A gripper draws wafers on film frames out of a cassette and onto a table. Its drive stands far to one side, so an arm must reach across. The datum is the middle of the frame's gripped edge at the frame's underside: x to the right, y in the direction of pull, z up, in mm.

- Drive saddle: top face at z 25, 40 x 52, centred at x -380, y -67. M4 threads at ±14 in x and ±21 in y from there.
- Lower jaw: top at z 25, M3 threads at x ±4.5, y 21.
- Jaw solenoid: top at z 25. Two M3 screws come up through it at x 14 and 28, y 7, and need threads.
- A sensor with an M8 x 1 barrel looks down at x -40, y 11.
- The table's lids reach z 10 and must pass below.
- When the jaws grip, the cassette's back face is at y 2, from x -148 to 148, and it reaches up past the arm. The arm must stay behind it.
- A stalled drive pulls with 125 N along y.
- 300 arms a year.

Saddle, jaw and solenoid all end at the same height, so the arm can be a flat plate. I mill it from 10 mm 6061. Its underside at 25 mm passes 15 mm over the table's lids.

A jammed frame bends the arm in its own plane, and the bending grows toward the saddle. The outline grows with it. Near the jaws the arm is 15.5 mm wide, and its front edge at y 3 clears the cassette by 1 mm. From 155 mm out it widens steadily, to 112.5 mm at the saddle. The start of that taper is the most loaded place: 125 x 155 / (10 x 15.5² / 6) = 48 N/mm², well under the alloy's yield.

At the jaws the plate widens to 21.5 mm, because the lower jaw's screws sit further back than the bar reaches. The solenoid's M3 threads and the sensor's M8 x 1 thread are cut straight through the 10 mm, so neither needs a bracket. Four M4 screws hold the arm to the saddle.

CAD program (build123d, mm):

```python
"""Gripper arm."""

import math
from typing import NamedTuple
from build123d import *

RIGHT, REAR, UP = (1, 0, 0), (0, 1, 0), (0, 0, 1)
DOWN = (0, 0, -1)
ORIGIN = (0, 0, 0)
HERE = Location()
CAP = "ISO4762"
SUNK = "ISO10642"
PITCH = {2: 0.4, 3: 0.5, 4: 0.7, 5: 0.8, 6: 1, 8: 1.25, 10: 1.5, 12: 1.75}
CLEARANCE = {2: 2.4, 3: 3.4, 4: 4.5, 5: 5.5, 6: 6.6, 8: 9, 10: 11, 12: 13.5}
CAP_HEAD = {2: 3.8, 3: 5.5, 4: 7, 5: 8.5, 6: 10, 8: 13, 10: 16, 12: 18}


def facing(point, way, x=None):
    """The place at point whose z axis runs along way."""
    return Location(Plane(point, z_dir=way, x_dir=x))


def grid(xs, ys, zs):
    xs, ys, zs = ([v] if isinstance(v, (int, float)) else v for v in (xs, ys, zs))
    return [(x, y, z) for x in xs for y in ys for z in zs]


def pair(apart, middle=0):
    return (middle - apart / 2, middle + apart / 2)


class Screws(NamedTuple):
    """One screwed joint. The heads bear at seats, sink under the face; grip is the thickness that they clamp. On moving bodies they are set in thread locker."""

    size: int
    length: float
    grip: float
    seats: tuple
    sink: float
    head: str

    def at(self, *places):
        return self._replace(seats=tuple(place * seat for place in places for seat in self.seats))


def screws(size, length, grip, way, points, sink=0, head=CAP):
    return Screws(size, length, grip, tuple(facing(point, way) * Pos(0, 0, -sink) for point in points), sink, head)


SOLENOID_SIDE = 20
SOLENOID_X = (9, 33)
SOLENOID_HOLES = grid(pair(14, sum(SOLENOID_X) / 2), 6, SOLENOID_SIDE / 2)
STAGE_TOP = 58
STAGE_HOME = 35
SADDLE_HOLES = (42, 28)


def saddle_screws(plate, length, sink=0):
    return screws(4, length, plate - sink, UP, grid(*map(pair, SADDLE_HOLES), STAGE_TOP + plate), sink=sink)


def saddle_at(position):
    return Pos(STAGE_HOME + position, 0, 0)


PICK_X = 150
WAFER_Z = 958
CARRIER_DOWN = 13
RELEASE = 19
EXCHANGE_Z = WAFER_Z - CARRIER_DOWN + RELEASE  # the film frame slides at this height, at which the gripper clears the dies by 3.7
GRIPPER_AT = Pos(PICK_X, 322, EXCHANGE_Z)  # the lower jaw's gripping face, at the film frame's edge
GRIPPER_PIVOT, GRIPPER_ARM_Z, GRIPPER_OUT = (0, 13, 15), (25, 35), 50
GRIPPER_STAGE_AT = Pos(-230, 170, GRIPPER_AT.position.Z + GRIPPER_ARM_Z[0] - STAGE_TOP) * Rot(0, 0, 90)
FRAME_SENSOR_AT = Pos(-40, 11, GRIPPER_ARM_Z[1])  # finds a film frame that is not home in the cassette or on the table
GRIPPER_JAW_SCREWS = screws(3, 16, 10, UP, grid(pair(9), 21, GRIPPER_ARM_Z[1]))
GRIPPER_SOLENOID_SCREWS = screws(3, 25, SOLENOID_SIDE, DOWN, [(x, -y, -z) for x, y, z in SOLENOID_HOLES]).at(Pos(*GRIPPER_PIVOT))


def span(size):
    return pair(size) if isinstance(size, (int, float)) else tuple(sorted(size))


def boss(d, length, *points, way=UP, mode=Mode.ADD):
    add([Solid.make_cylinder(d / 2, length, Plane(point, z_dir=way)) for point in points or [ORIGIN]], mode=mode)


def bore(d, depth, *points, way=UP):
    boss(d, depth, *points, way=way, mode=Mode.SUBTRACT)


def outline(points):
    """A sketch through (u, v) or (u, v, corner radius)."""
    with BuildSketch() as sketch:
        with BuildLine():
            Polyline(*(point[:2] for point in points), close=True)
        make_face()
        for u, v, r in (point for point in points if len(point) == 3):
            fillet(sketch.vertices().sort_by_distance((u, v, 0))[0], r)
    return sketch.sketch


def prism(sketch, x=None, y=None, z=None, mode=Mode.ADD):
    """A sketch extruded along the axis that is given; it is drawn in the other two, in their order."""
    lo, hi = span(x or y or z)
    plane, way = (Plane.YZ.offset(lo), RIGHT) if x else (Plane.XZ.offset(-lo), REAR) if y else (Plane.XY.offset(lo), UP)
    extrude(plane * sketch, amount=hi - lo, dir=way, mode=mode)


def drill(*joints, at=HERE):
    """Clearance holes, counterbores and countersinks for these screws, in a piece that lies at at."""
    tools = []
    for s in joints:
        for seat in s.seats:
            plane, d = Plane(at.inverse() * seat), CLEARANCE[s.size]
            tools.append(Solid.make_cylinder(d / 2, s.grip, plane.offset(-s.grip)))
            if s.sink:
                tools.append(Solid.make_cylinder((CAP_HEAD[s.size] + (1 if s.size > 3 else 0.5)) / 2, s.sink, plane))
            if s.head == SUNK:
                deep = 1.12 * s.size - d / 2
                tools.append(Solid.make_cone(d / 2, 1.12 * s.size, deep, plane.offset(-deep)))
    add(tools, mode=Mode.SUBTRACT)


def tap(*joints, at=HERE, deep=None):
    """Tapped holes for these screws, two pitches past their tips unless deep is given."""
    tools = []
    for s in joints:
        depth = deep or math.ceil(s.length - s.grip + 2 * PITCH[s.size])
        tools += [Solid.make_cylinder(s.size / 2, depth, Plane(at.inverse() * seat).offset(-s.grip - depth)) for seat in s.seats]
    add(tools, mode=Mode.SUBTRACT)


def sockets(d, depth, *places):
    """Holes that go in from these places, against their z axes."""
    with Locations(*places):
        bore(d, depth, way=DOWN)


saddle = GRIPPER_AT.inverse() * GRIPPER_STAGE_AT * saddle_at(GRIPPER_OUT)
x, y = saddle.position.X, saddle.position.Y
with BuildPart() as arm:
    prism(outline([(x - 20, y - 27, 4), (x + 30, y - 27, 10), (-155, 3, 10), (SOLENOID_X[1], 3, 2), (SOLENOID_X[1], 24.5, 2), (-12, 24.5, 4), (-24, 18.5, 4), (x - 20, 18.5, 4)]), z=GRIPPER_ARM_Z)
    drill(saddle_screws(10, 16).at(saddle), GRIPPER_JAW_SCREWS)
    sockets(8, 10, FRAME_SENSOR_AT)  # M8 x 1
    tap(GRIPPER_SOLENOID_SCREWS, deep=10)

result = arm.part
```
